Under a spray drone, one pipe on each side shares a pump's flow between two nozzles.

1. Datum: the pipe's middle.
2. Three tees with 16.1 mm through bores are bonded over the pipe, at the middle and at 120 mm to each side. Each is 30 mm wide. The outer two hold the nozzles, which point down.
3. The middle tee brings the flow in from the side, level. Below it has a plugged port for draining.
4. The outer tees also hold cross members, which must stay dry.
5. End plugs for a 13 mm bore reach 12 mm into the pipe.
6. Flow is 3.25 L/min at 3 bar, with salty liquid that is flushed out after use.
7. The pipe also stiffens the rack against knocks from brush.
8. 240 are needed a year.

The tees and plugs call for a tube 16 mm outside with a 13 mm bore, which is a stock size. Sawing and drilling are all it needs. I choose 6061-T6 over plastic pipe because it also has to stiffen the rack. It is anodised against the salt, and flushing does the rest. At 3 bar the 1.5 mm wall carries under 2 MPa.

The length is 330 mm. That leaves 45 mm beyond each outer tee's centre, so the end plugs stay clear of the ports.

Four 6 mm holes go through one wall only. One faces sideways at the middle, for the inlet. Three face down, at the middle and at ±120 mm, for the drain and the nozzles. At the outer tees the side wall stays whole, so no liquid reaches the cross members.

At the inlet 3.25 L/min through 28 mm² runs at 1.9 m/s, slow enough to lose little pressure.

CAD program (build123d, mm):

```python
"""Spray pipe. It lies along z, and -y is down. Fed at its middle from +x; it opens downward into each tee."""

from build123d import *

RACK_X = 120
PIPE_D = 16
PIPE_WALL = 1.5
PIPE_L = 330
PIPE_PORT = 6
UP = (Align.CENTER, Align.CENTER, Align.MIN)


def facing(origin, z_dir, x_dir=None):
    return Plane(origin, x_dir=x_dir, z_dir=z_dir).location


def turned(outline):
    """An outline (radius, z), revolved about z."""
    with BuildPart() as part:
        with BuildSketch(Plane.XZ):
            Polygon(*outline, align=None)
        revolve(axis=Axis.Z)
    return part.part


def ring(outside, bore, start, end):
    return turned([(bore / 2, start), (outside / 2, start), (outside / 2, end), (bore / 2, end)])


with BuildPart() as pipe:
    add(ring(PIPE_D, PIPE_D - 2 * PIPE_WALL, -PIPE_L / 2, PIPE_L / 2))
    with Locations(facing((0, 0, 0), (1, 0, 0)), *[facing((0, 0, z), (0, -1, 0)) for z in (-RACK_X, 0, RACK_X)]):
        Cylinder(PIPE_PORT / 2, PIPE_D, align=UP, mode=Mode.SUBTRACT)

result = pipe.part
```
